This part closes the drive end of a 2.2 kW motor and carries the front bearing.

Datum is the front face of the grey-iron frame, 150 mm across, with a 142 mm H7 register 5 mm deep. Four M6 threads lie 66 mm to either side of the axis and 43 mm above and below it, in lugs 2 mm behind the face.

Ahead of the datum, the 52 x 15 mm bearing lies from 8 to 23 mm, and a 40 x 5 mm shaft seal from 24.5 to 29.5 mm. The shaft is 25 mm thick up to its shoulder at 35 mm; pulleys against it must run clear. A retaining plate closes the bearing's inner side with 0.1 mm of play, on two M4 screws 43 mm above and below the axis.

The bearing carries 727 N of belt load and 300 N of inward thrust. The rotor's air gap is only 0.35 mm. Expect dust, splashes (IP44) and 80 K of warming. 20,000 a year.

The bearing has to stay centred on the frame while everything warms by 80 K. In aluminium, a 52 mm seat would open by about 0.05 mm more than the steel bearing, and the outer ring could creep. Grey iron grows with frame and bearing and takes the M4 threads directly. It is sand-cast, turned, drilled and painted.

Three outside ribs, 12 mm wide, give the chuck its grip. Spigot and bearing seat are then turned in one chucking, which keeps them true to each other and protects the air gap.

The bearing sits in a 64 mm boss, with 6 mm of iron round it. The boss ends 15.1 mm from the seat's floor, so the retaining plate leaves the 0.1 mm of play. Two smaller bosses take its screws and the thrust.

The frame's screws lie outside the round body, so a 14 mm thick wing on each side reaches out to two of them. The front face stays 2 mm behind the shaft's shoulder, clear of a pulley.

The part in CadQuery (millimetres):

```python
"""Front shield. X runs along the shaft into the motor, and Z up; x = 0 is the shield's front face, and the frame's front face, the datum, is at x = 33."""

import cadquery as cq

BEARING_D = 52
BEARING_W = 15
FRONT_BEARING = 10
SEAL_D = 40
SEAL_DEPTH = 6.5
RELIEF_D = 44
HUB_BORE = 26
BOSS_R = 32
END_PLAY = 0.1
BOSS_X = FRONT_BEARING + BEARING_W + END_PLAY
FRAME_X0 = 33
SHELL_R = 75
DRAFT = 1.5
SCREW_Y = 66
SCREW_Z = 43
SHIELD_SCREWS = [(y, z) for y in (SCREW_Y, -SCREW_Y) for z in (SCREW_Z, -SCREW_Z)]
SPIGOT_D = 142
SPIGOT_L = 4
SPIGOT_T = 3.5
WING_X, WING_T, WING_Y, WING_Z, HUB_R, RIB_W, RIB_R = 15, 14, 74, 49, 31, 12, 69
SWITCH_SCREW = 43
PLATE_SCREWS = [(0, SWITCH_SCREW), (0, -SWITCH_SCREW)]


def across(x):
    return cq.Workplane("YZ", origin=(x, 0, 0))


def outline(points):
    """A polygon; a third number rounds that corner."""
    corners = [p[:2] for p in points]
    s = cq.Sketch().polygon([*corners, corners[0]])
    for p in points:
        if len(p) > 2:
            s = s.vertices(cq.selectors.NearestToPointSelector((*p[:2], 0))).fillet(p[2]).reset()
    return s


def turned(points):
    """A body of revolution about X from (x, r) points."""
    return cq.Workplane("XY").placeSketch(outline(points)).revolve(360, (0, 0, 0), (1, 0, 0))


def bearing_room(floor, way, depth):
    """Bearing seat, relief, seal seat and shaft hole as (x, r), from the seat's mouth outward."""
    steps = [(depth, BEARING_D + 1), (depth - 0.5, BEARING_D), (0, BEARING_D), (0, RELIEF_D), (-0.6, SEAL_D + 0.6), (-1.2, SEAL_D), (-SEAL_DEPTH, SEAL_D),
             (-SEAL_DEPTH, HUB_BORE), (-10, HUB_BORE)]
    return [(floor + way * s, d / 2) for s, d in steps]


def spigot(face, way):
    """Seating face and spigot of a shield as (x, r), from the rim inward."""
    r, end = SPIGOT_D / 2, face + way * SPIGOT_L
    return [(face, SHELL_R - 0.1), (face, r), (end - way * 0.5, r), (end, r - 0.5), (end, r - SPIGOT_T)]


FRONT_ROOM = bearing_room(FRONT_BEARING, 1, BOSS_X - FRONT_BEARING)


def front_shield_body():
    back = WING_X + WING_T
    body = turned([(0, 0), (0, HUB_R - 0.3, 1.5), (5, HUB_R, 1.5), (6, SHELL_R - 2.5, 22), (back, SHELL_R - 1.5), (back, SHELL_R), *spigot(FRAME_X0, 1),
                   (11, 65, 17), (10.3, BOSS_R + 0.6, 3), (BOSS_X, BOSS_R), (BOSS_X, 0)])

    wing_outline = cq.Sketch().rect(2 * WING_Y, 2 * (WING_Z + 1)).vertices().fillet(4)
    wings = across(back).placeSketch(wing_outline).extrude(-WING_T, taper=DRAFT)
    wings = wings.cut(across(WING_X - 1).circle(67).extrude(WING_T + 2))
    body = body.union(wings)

    rib = across(8).center((28 + RIB_R) / 2, 0).rect(RIB_R - 28, RIB_W).extrude(-5.5, taper=DRAFT)
    rib_end = (
        across(26)
        .center((50 + RIB_R + 3) / 2, 0)
        .rect(RIB_R + 3 - 50, RIB_W + 1.2)
        .extrude(-20.5, taper=DRAFT)
        .cut(turned([(27, 0), (27, 68), (9, 64, 14), (9, 0)]))
    )
    rib = rib.union(rib_end)
    for a in (90, 210, 330):
        body = body.union(rib.rotate((0, 0, 0), (1, 0, 0), a))

    # bosses for the retaining plate's screws
    bosses = across(BOSS_X).slot2D(2 * SWITCH_SCREW + 11, 11, 90).extrude(9 - BOSS_X, taper=-2)
    return body.union(bosses)


# tapped blind hole, down from the boss face
plate_hole = turned([(BOSS_X + 1, 0), (BOSS_X + 1, 4 / 2), (BOSS_X - 11, 4 / 2), (BOSS_X - 11, 3.3 / 2),
                     (BOSS_X - 13, 3.3 / 2), (BOSS_X - 13 - 0.3 * 3.3, 0)])

result = (
    front_shield_body()
    .cut(turned([(BOSS_X, 0), *FRONT_ROOM, (0, 0)]))
    .cut(across(0).pushPoints(SHIELD_SCREWS).circle(6.6 / 2).extrude(FRAME_X0))
)
for y, z in PLATE_SCREWS:
    result = result.cut(plate_hole.translate((0, y, z)))
```
